Four posts carry a mobile robot's 12 kg lamp column over its electronics, so 800 are needed a year for indoor use. Each stands on a steel base plate 4.76 mm thick and holds up a steel ring 6.35 mm thick, whose underside is 198 mm above the plate; both have 6.6 mm holes at (±112, ±85) mm from the robot's axis, those in the ring countersunk. Two posts pass through 22 mm holes in a shelf about half way up, and the worst load is a 100 N push, fore or aft, 1,327 mm above the base plate.

The push gives 100 × 1.327 = 133 N m at the plate. Two pairs of posts 170 mm apart share it, so each post pulls or presses with 133/(2 × 0.17) = 390 N. An M6 screw at each end carries that easily.

I make the post from 19.05 mm round bar in 6061-T6, faced, chamfered and tapped on a lathe. Strength would allow a thinner bar. This one gives a broad square face round each screw, so the column stands upright, and it still passes the 22 mm holes with 1.5 mm all round.

Length is the size that matters, since four unequal posts would tilt the column; facing both ends sets it at 198 mm. The threads are 16 mm deep. A 16 mm screw reaches 11 mm into the lower end and nearly 10 into the upper.

The part in CadQuery (millimetres):

```python
"""Post."""

import cadquery as cq

PITCH = {3: 0.5, 4: 0.7, 5: 0.8, 6: 1, 8: 1.25}
POST_D = 19.05
POST_L = 198
POST_THREAD = 16


def half_section(*points):
    """A profile (radius, z) to revolve about z."""
    return cq.Workplane("XZ").polyline(points).close()


def tapped_hole(d, depth, spare=3):
    """A blind thread, down from z = 0, drilled so many pitches deeper."""
    core, floor = (d - PITCH[d]) / 2, -depth - spare * PITCH[d]
    return half_section(
        (0, 0), (0, floor - 0.6 * core), (core, floor), (core, -depth), (d / 2, -depth), (d / 2, 0)
    ).revolve(360, (0, 0, 0), (0, 1, 0))


hole = tapped_hole(6, POST_THREAD)
post = (
    cq.Workplane("XY")
    .circle(POST_D / 2)
    .extrude(POST_L)
    .edges("%CIRCLE")
    .chamfer(0.5)
    .cut(hole.translate((0, 0, POST_L)))
    .cut(hole.rotate((0, 0, 0), (1, 0, 0), 180))
)

result = post
```
